Background: a small aircraft's hull is a plastic channel, open at the top. This cover closes it behind the battery hatch and has to stiffen it.

- It lies in a rebate 78 mm wide and 2 mm deep, 496 mm long from the hatch joint.
- Threaded inserts for M2 stand 32 mm to each side, at 4, 66.5, 131.5, 198, 264.5, 329.5, 394 and 491 mm from the joint.
- Cross members lie under it at the joint and about 198 and 394 mm behind it.
- Folded wings rest just above, so nothing may stand proud.
- The hull, 92 × 52 mm, takes 4.9 N m of twist, and the cover must carry its share of the shear.
- Mass behind the centre of gravity, which lies 18 mm behind the joint, upsets the balance; keep it low.
- It is removed only for service. Outdoor use, rain, 200 a year.

The twist sets up a shear flow of about 4,900 / (2 × 90 × 50) = 0.5 N/mm round the closed section. At a pitch of 65 mm each screw passes on some 35 N. That is little, but a loose lid would pass on none, so all 16 screws are used.

A flat plate with small holes suits routing from phenolic laminate, which needs no tool of its own. At 2 mm it fills the rebate, and the M2 heads are countersunk flush. There is 0.2 mm of play at each edge.

Full thickness is needed only along the screws and over the cross members. Three pockets, 56 mm wide and 1 mm deep, are routed into the underside between them. They save about 34 g, and the remaining 1 mm sees only 0.5 MPa of shear.

CAD program (build123d, mm):

```python
"""Deck. X points to the nose, with the hatch joint at x = -200; the outer face lies at z = 0."""

from build123d import *

HULL_END = -600
DECK_T = 2
DECK_HALF = 39
DECK_GAP = 0.2
DECK_END = -696
SPIGOT = 12
HATCH_END = -200
LID_SCREW_Y = 32
FRAME_L = 16
FRAME_ROW = 4
END_GAP = 1
FRAME_X = (HULL_END + SPIGOT + HATCH_END - FRAME_L / 2) / 2
DECK_RAIL_L = FRAME_X - FRAME_L / 2 - HULL_END - SPIGOT - 2 * END_GAP
DECK_RAIL_PITCH = 65
DECK_RAIL_XS = [FRAME_X + side * ((FRAME_L + DECK_RAIL_L) / 2 + END_GAP) for side in (-1, 1)]
TAIL_SCREW_XS = [HULL_END + SPIGOT / 2, DECK_END + 5]
DECK_SCREW_XS = [HATCH_END - FRAME_ROW, FRAME_X, *TAIL_SCREW_XS, *[x + side * DECK_RAIL_PITCH / 2 for x in DECK_RAIL_XS for side in (-1, 1)]]
DECK_POCKET_W, DECK_POCKET, DECK_RIM = 56, 1, 11
M3_CLEAR = 3.4
SUNK = {2: (2.24, 1.2), 3: (3.36, M3_CLEAR / 2), 4: (4.48, 2.25)}  # ISO 10642: radius of the head and of the hole


def turned(points):
    """A solid of revolution about Z from its (radius, height) corners."""
    with BuildPart() as part:
        with BuildSketch(Plane.XZ):
            with BuildLine():
                Polyline(*points, close=True)
            make_face()
        revolve(axis=Axis.Z)
    return part.part


def sunk_hole(m, depth):
    """What a countersunk ISO 10642 screw needs below z = 0."""
    head, clear = SUNK[m]
    return turned([(0, 0), (head, 0), (clear, clear - head), (clear, -depth), (0, -depth)])


def lid_outline(front, back):
    with BuildSketch() as sketch:
        with Locations(((front + back) / 2, 0)):
            RectangleRounded(front - back - 2 * DECK_GAP, 2 * (DECK_HALF - DECK_GAP), 1)
    return sketch.sketch


def lid_screws(xs):
    return [(x, side * LID_SCREW_Y) for x in xs for side in (-1, 1)]


def lid(outline, screw_xs):
    with BuildPart() as plate:
        extrude(outline, amount=-DECK_T)
        with Locations(*lid_screws(screw_xs)):
            add(sunk_hole(2, DECK_T), mode=Mode.SUBTRACT)
    return plate.part


def deck_outline():
    return lid_outline(HATCH_END, DECK_END)


def deck_pockets():
    """One in the underside over each bay."""
    bars = (HATCH_END, FRAME_X, TAIL_SCREW_XS[0], DECK_END)
    with BuildSketch() as sketch:
        for front, back in zip(bars, bars[1:]):
            with Locations(((front + back) / 2, 0)):
                RectangleRounded(front - back - 2 * DECK_RIM, DECK_POCKET_W, 8)
    return sketch.sketch


with BuildPart() as deck:
    add(lid(deck_outline(), DECK_SCREW_XS))
    with BuildSketch(Plane.XY.offset(-DECK_T)):
        add(deck_pockets())
    extrude(amount=DECK_POCKET, mode=Mode.SUBTRACT)

result = deck.part
```
